The middle of a gripper's jaw guide is open at the top, and dirt could fall onto the greased wedge inside. A lid is needed there, 1,500 a year. The gripper's top face is flat for 16 mm either side of the centre line, with a 15 mm wide slot along it and four M3 threads at 14 mm along the slot by 21 mm across. Open jaws leave a gap that reaches 12.4 mm either way from the centre. The wedge rises to 0.5 mm below the top face, and the top jaws sweep 3 mm above it. The feet of the top jaws come no nearer the centre than 18 mm. The lid carries no load.

With no load and 3 mm of headroom, a flat plate is enough: 2 mm DC01, laser-cut, countersunk in a jig and blackened. It leaves 1 mm under the passing top jaws.

At 25 mm long it just covers the 24.8 mm gap between the open jaws, and it stays 5.5 mm clear of the top jaws' feet. At 31 mm wide it stays on the flat of the top face.

Four countersunk M3 screws finish flush, since a standing head would meet the jaws. The countersinks are 1.3 mm deep, so the 2 mm sheet keeps 0.7 mm under them. The corners are rounded to 1 mm and the upper edge is broken, because hands come near it when fingers are changed.

The model, in CadQuery:

```python
"""Top plate."""

import cadquery as cq


def four(x, y):
    return [(-x, -y), (x, -y), (x, y), (-x, y)]


EDGE = 0.3
PLATE_L, PLATE_W, PLATE_T, PLATE_R = 25, 31, 2, 1
PLATE_HOLE_D, PLATE_HOLE_MOUTH = 3.4, 6  # for DIN 7991 M3

plate = (
    cq.Workplane("XY")
    .rect(PLATE_L, PLATE_W)
    .extrude(PLATE_T)
    .edges("|Z")
    .fillet(PLATE_R)
    .faces(">Z")
    .edges()
    .chamfer(EDGE)
    .faces(">Z")
    .workplane(origin=(0, 0, PLATE_T))
    .pushPoints(four(7, 10.5))
    .cskHole(PLATE_HOLE_D, PLATE_HOLE_MOUTH, 90)
)

result = plate
```
